The rear end of a servo motor is closed by a cast cover, and the joint must keep out flour dust and wiping water. The motor's end face is an octagon, 130 mm across, with four main sides 65 mm long and corners rounded to 8 mm. It has a 104 mm opening in the middle. Four M5 screws lie on a 124 mm circle, on the diagonals. The cover touches with a 4 mm rim along the outline and a 15 mm round post at each screw. Fitters take it off for service and put it back. There is one such motor per machine, so 1,000 a year.

The cover touches in two kinds of place, the thin rim and the four posts, and the gasket must lie under both: the screw holes open inside the rim, so water that creeps past a screw's head would run in under a bare post. A ring only as wide as the rim would miss most of each post and have nowhere for the screw holes.

I make it 16 mm wide on the main sides and 17 mm on the diagonals, following the octagon. On the diagonals that reaches 2.5 mm past the posts. Four 5.5 mm holes let the screws hold it in place while the cover goes on. On the main sides it overhangs the motor's opening by 3 mm, which does no harm.

It is cut from 1.5 mm NBR strip with a steel-rule die, a cheap tool for a flat shape. Tightened to about 1.2 mm, the rubber is squeezed by a fifth, enough to seal against a cast rim.

The model, in CadQuery:

```python
"""Wrist motor gasket."""

import cadquery as cq

CLEAR = {3: 3.2, 4: 4.5, 5: 5.5, 6: 6.6, 8: 9, 10: 11, 12: 13.5, 16: 17.5, 20: 24, 24: 30}
GASKET_T = 1.5
WRIST_MOTOR_SIDE = 130


def octagon_corners(half, flat):
    return [(half, -flat), (half, flat), (flat, half), (-flat, half), (-half, flat), (-half, -flat), (-flat, -half), (flat, -half)]


def motor_plate(side, inset=0):
    half = side / 2 - inset
    return (
        cq.Workplane("XY")
        .polyline(octagon_corners(half, half / 2))
        .close()
        .extrude(GASKET_T)
        .edges("|Z")
        .fillet(8)
    )


def gasket(side):
    screw_pcd = round(0.95 * side)
    return (
        motor_plate(side)
        .cut(motor_plate(side, 16))
        .faces(">Z")
        .workplane(origin=(0, 0, GASKET_T))
        .polarArray(screw_pcd / 2, 45, 360, 4)
        .hole(CLEAR[5])
    )


result = gasket(WRIST_MOTOR_SIDE)
```
